- Ties the bottom of a machine's moving head to the carriage behind a fixed beam cover.
- Datum: X0 at the head's middle, Y0 at the rear face of the head's back plate, Y backward, Z0 at the lowest point allowed.
- Back plate: M4 screws come through it at X±53, Z6.
- Carriage: 10 thick, Y22 to Y32, lower edge at Z12, with M5 threads in that edge at X±31, Y27.
- The fixed cover's lower edge is at Z17, from Y7.5 back. Fixed columns come within 73 of X0 at the ends of travel.
- The head is already pinned to the carriage at its top, at Z166. This piece goes in last and must not force it out of place.
- Load: up to 100 N along Y and 30 N along X.
- 200 a year.

The top joint already places the head, so this piece only has to close the gap and hold. It has no pins. Its M5 holes are plain 5.5 mm clearance holes, which let it settle against the back plate before it is tightened to the carriage.

It is a flat 6061 block, 116 x 34 x 12 mm, milled. At 12 mm thick its top meets the carriage's lower edge and passes 5 mm under the fixed cover. The 116 mm width leaves 15 mm to the columns at the ends of travel.

The rear screws go up from below into the carriage. Their heads sink into 5.5 mm counterbores, so nothing hangs under the head, and 6.5 mm of metal stays beneath each one. The front face has two M4 threads, 10 mm deep, for the screws through the back plate. At 100 N the stress is negligible; the joints set the thickness.

The model, in build123d:

```python
"""Lower bridge."""

from build123d import *

def grid(xs, ys):
    return [(x, y) for x in xs for y in ys]


def both(offset, middle=0):
    return (middle - offset, middle + offset)


def shifted(points, dx, dy):
    return [(x + dx, y + dy) for x, y in points]


PITCH = {2: 0.4, 3: 0.5, 4: 0.7, 5: 0.8, 6: 1, 8: 1.25, 10: 1.5}
CLEAR = {3: 3.4, 4: 4.5, 5: 5.5, 6: 6.6, 8: 9, 10: 11}
COUNTERBORE = {3: 6.5, 4: 8, 5: 9.5, 6: 11}
COVER_T = 1
CARRIAGE_T = 10
GUIDE_HEIGHT = 24
BEAM_Y = 542
HEAD_HALF = 60
HEAD_BACK = 486
INNER_HALF = HEAD_HALF - COVER_T
BRIDGE_Z = 446
BRIDGE_T = 12
X_CARRIAGE_Y = BEAM_Y - GUIDE_HEIGHT - CARRIAGE_T / 2
BRIDGE_SCREW_X = both(31)
BRIDGE_FRONT_SCREWS = grid(both(53), [BRIDGE_Z + BRIDGE_T / 2])


def under(z, points):
    return [Pos(x, y, z) * Rot(180, 0, 0) for x, y in points]


def front(y, points):
    return [Pos(x, y, z) * Rot(90, 0, 0) for x, z in points]


HANGING = (Align.CENTER, Align.CENTER, Align.MAX)
CUT = Mode.SUBTRACT


def slab(x, y, z, radius=0, mode=Mode.ADD):
    """A rectangle from x[0] to x[1] and y[0] to y[1], extruded from z[0] to z[1]."""
    with BuildSketch(Plane.XY.offset(min(z))) as outline:
        with Locations((sum(x) / 2, sum(y) / 2)):
            Rectangle(abs(x[1] - x[0]), abs(y[1] - y[0]))
        if radius:
            fillet(outline.vertices(), radius)
    extrude(outline.sketch, amount=abs(z[1] - z[0]), mode=mode)


def drilled(places, d, depth):
    with Locations(*places):
        Cylinder(d / 2, depth, align=HANGING, mode=CUT)


def tapped(places, m, depth, blind=True):
    """A thread at its major diameter; under a blind one the tap drill runs three pitches on."""
    drilled(places, m, depth)
    if blind:
        drilled(places, m - PITCH[m], depth + 3 * PITCH[m])


def counterbored(places, m, sink, depth):
    drilled(places, CLEAR[m], depth)
    drilled(places, COUNTERBORE[m], sink)


with BuildPart() as bridge:
    slab(both(INNER_HALF - 1), (0, X_CARRIAGE_Y + 7 - HEAD_BACK), (0, BRIDGE_T))
    counterbored(under(0, grid(BRIDGE_SCREW_X, [X_CARRIAGE_Y - HEAD_BACK])), 5, 5.5, BRIDGE_T)
    tapped(front(0, shifted(BRIDGE_FRONT_SCREWS, 0, -BRIDGE_Z)), 4, 10)

result = bridge.part
```
